Between the locking cam of a plane's cap and the blade pack we need a part that takes the cam's rubbing, so that closing the cam doesn't drag the blade out of its setting. It must also press lightly on the cam when the cam is open, so the lever doesn't flap.

Measure along the cap, and heights from the blade's bed. The part is fastened by a 2 mm rivet at 66.5 mm, under a seat at height 11, in a groove 9.6 mm wide. The groove's closed end is a half circle about the rivet; the other end opens into a fork of the same width at 94 mm. The cam's pin is at 101.7 mm, height 13.5. The blade pack's flat top is at height 4.0. Shut, the cam presses with about 400 N; open, its underside is at about height 8. The cap is taken off for every honing, for decades. 30,000 a year.

The cam's force goes straight through the part into the blade pack, so it needs no strength there, only a flat foot under the cam. The rubbing is the load along it. The cam's high point squeezes the cap by 0.25 mm, against 0.15 when shut, so it presses with about 670 N; at a friction of 0.2 that drags with 134 N. Beside the rivet hole the strip is 7.1 × 0.61 mm, which gives 31 MPa.

So it can be thin and soft: spring steel strip, 0.61 mm thick and 9.2 wide, in the 9.6 mm groove. Only the rivet holds it up against the seat, so it bends over the 35 mm from there to the cam. Its stiffness is about 2.5 N/mm, enough to follow the cam without loading the thumb.

It lies flat under the rivet, slopes down from 72.5 to 95 mm, and ends in a flat foot that reaches 107.5, past the cam's pin. If it were made to its shut shape, the top of its foot would be at height 4.6, 3.4 mm short of the open cam. So it is made with the foot 4.5 mm higher at the cam's pin, its top at 9.1, and presses with about 3 N on the open cam and 11 N on the shut one. Pressed down by 4.5 mm, the end of the strip turns by 1.5 × 4.5 / 35.2, or 11°, so the foot is made tilted up by 11° and the shut cam lays it flat on the blade pack. A level foot would be forced flat at twice the stress or more. Held down by the shut cam, it bends with about 890 MPa beside the rivet hole, so the strip must be hardened, to a strength of about 1,500 MPa. Both bends have a 5 mm radius, eight thicknesses, so hard strip can be stamped and bent without cracking. Its ends are rounded.

The part in CadQuery (millimetres):

```python
"""Leaf spring."""

import math

import cadquery as cq

BLADE_T = 2.1
CHIP_T = 1.9
CHIP_FACE = BLADE_T + CHIP_T
CAP_FACE = 17
LEAF_T, LEAF_W, LEAF_RIVET_AT, LEAF_BENDS, LEAF_END, LEAF_R, LEAF_SEAT = 0.61, 9.2, 66.5, (72.5, 95), 107.5, 5, 11
LEAF_HOLE_D = 2.1
CAM_AT = 101.7
# As made, the foot is higher at the cam's pin than when shut, and tilts up by some degrees
LEAF_RISE, LEAF_TILT = 4.5, 11
LEAF_PLAN = [(LEAF_RIVET_AT - LEAF_W / 2, LEAF_W / 2, 4.4), (LEAF_END, LEAF_W / 2, 1.5)]

(start, half_width, start_r), (end, _, end_r) = LEAF_PLAN
under = LEAF_SEAT - LEAF_T

# Underside of the foot at its bend and at its end; the shut cam lays it flat on the blade pack
tilt = math.radians(LEAF_TILT)
heel, toe = [CHIP_FACE + LEAF_RISE + (x - CAM_AT) * math.tan(tilt) for x in (LEAF_BENDS[1], end)]
slope = math.atan2(heel - under, LEAF_BENDS[1] - LEAF_BENDS[0])
lower = [(LEAF_BENDS[0], under), (LEAF_BENDS[1], heel)]

# The upper corner of each bend lies on the bisector of the lower one
upper = []
for (x, z), before, after in zip(lower, (0, slope), (slope, tilt)):
    middle, reach = (before + after) / 2, LEAF_T / math.cos((after - before) / 2)
    upper.append((x - reach * math.sin(middle), z + reach * math.cos(middle)))

# Side view of the bent strip
strip = (
    cq.Workplane("XZ")
    .polyline(
        [(start, under), *lower, (end, toe), (end, toe + LEAF_T / math.cos(tilt)), *upper[::-1], (start, LEAF_SEAT)]
    )
    .close()
    .extrude(LEAF_W, both=True)
)

# LEAF_R is the radius inside each bend
for (x, z), r in [
    (lower[0], LEAF_R),
    (upper[0], LEAF_R + LEAF_T),
    (lower[1], LEAF_R + LEAF_T),
    (upper[1], LEAF_R),
]:
    strip = strip.edges(cq.selectors.NearestToPointSelector((x, 0, z))).fillet(r)

# Plan view, with the rivet hole
plan = (
    cq.Workplane("XY", origin=(start, -half_width, 0))
    .rect(end - start, LEAF_W, centered=False)
    .extrude(CAP_FACE)
    .edges("|Z and <X")
    .fillet(start_r)
    .edges("|Z and >X")
    .fillet(end_r)
    .faces(">Z")
    .workplane(origin=(LEAF_RIVET_AT, 0, 0))
    .hole(LEAF_HOLE_D)
)

result = strip.intersect(plan)
```
